- Holds a downward camera in the thin lower shell of a drone.
- Camera: sealed cylinder, 16 mm in diameter and 30 mm long, 14 g, with a plug in its rear face. Datum: the centre of its front, z pointing out of the lens.
- Shell: 1.2 mm plastic with a 21.25 mm hole along the camera's axis. The skin slopes about 24° to the lens plane and crosses the axis 6 mm behind the front.
- The camera has to keep its axis although the skin slopes, and nothing may stand in its view.
- Rain and spray from below; light vibration.
- 100 a year.

A sloping 1.2 mm skin cannot aim a camera, so a sleeve has to do it. At 100 a year and this size, PA12 nylon powder printing is enough.

It is a ring with a collar. The ring is 21 mm outside and 24 mm long, with a 16.2 mm bore. That leaves 0.1 mm around the camera and 0.125 mm in the shell for adhesive, and a wall of 2.4 mm.

The slope decides the length. Across 21 mm the skin shifts by about 9 mm along the axis. With its front 6 mm outside on the axis, the ring still just projects on the low side and reaches well into the pod on the high side, so the joint is closed all round.

A plain ring would not find the camera's axis by itself. Without a shoulder, in a 21.25 mm hole through 1.2 mm of skin, it could slide, and lean until it stood square to the skin, 24° off, and even past that, as the slanting cut makes the hole 23.3 mm long. So the ring has a collar, 40 mm wide, that lies on the inside of the skin and stops both.

A short collar could still turn by 7° in the oval cut, and each degree swings the axis by 0.4°, so 3° in all. This one therefore runs aft to the straight front edge of the belly's opening, 49 mm from the axis, and hooks over it with a lip. The skin curves by 10° on the way, and the collar follows it in four flats, which leave 0.1 to 0.3 mm for adhesive. The lip ends level with the outside of the skin, out of the camera's view.

The shell's designer is asked to have the hole and that edge cut in one clamping, 48.9 ± 0.2 mm from axis to edge. With 0.23 mm of play at the lip, 0.125 mm in the hole and that 0.2 mm, the collar can turn by 1.6°, which is 0.7° of axis. Adhesive that is 0.1 mm thicker on one side of the collar adds 0.1°, and the camera's 0.2 mm of play in the bore, over 24 mm, 0.5°. That makes 1.3° in all. A skin that is 0.5 mm out of shape across the collar would add 0.7°.

The part goes in from inside the shell, along the camera's axis, before the shell is fitted to the drone. It is pressed onto the skin until the adhesive has set, and needs no jig. The collar adds 4 g.

The front is level with the lens, so the ring stays out of the picture. Its outer edge has a 1 mm chamfer, and the bore a 0.5 mm one to start the camera. At the rear 6 mm of the camera stays free for gripping and plugging.

The part in build123d (millimetres):

```python
"""Belly camera pod."""

from build123d import *

CAMERA_D = 16
BELLY_POD_D = 21
COLLAR_W, COLLAR_T = 40, 1.6  # the thickness is along the axis
SEAT = [(17.4, -16.4), (-0.5, -7.5), (-14.5, -1.7), (-30.4, 3.8), (-49.1, 8.9)]  # y and z along the inside of the skin, going aft, with room for adhesive
LIP = [(-49.1, 10.2), (-50.6, 10.2), (-50.6, 7.3)]  # hooks over the front edge of the belly's opening


def outline(points, mode=Mode.ADD):
    """A polygon, laid anticlockwise."""
    area = sum(a[0] * b[1] - a[1] * b[0] for a, b in zip(points, points[1:] + points[:1]))
    return Polygon(*(points if area > 0 else points[::-1]), align=None, mode=mode)


def turned(profile):
    """A body of revolution about z from (radius, z) corners."""
    with BuildPart() as body:
        with BuildSketch(Plane.XZ):
            outline(profile)
        revolve(axis=Axis.Z)
    return body.part


r, bore = BELLY_POD_D / 2, CAMERA_D / 2 + 0.1

ring = turned([(bore, -0.5), (bore + 0.5, 0), (r - 1, 0), (r, -1), (r, -24), (bore, -24)])

with BuildPart() as pod:
    with BuildSketch(Plane.YZ):  # the collar gives the ring its axis
        outline(SEAT + LIP + [(y, z - COLLAR_T) for y, z in SEAT[::-1]])
    extrude(amount=COLLAR_W / 2, both=True)
    Cylinder(r - 1, 60, mode=Mode.SUBTRACT)  # room for the camera
    add(ring)

result = pod.part
```
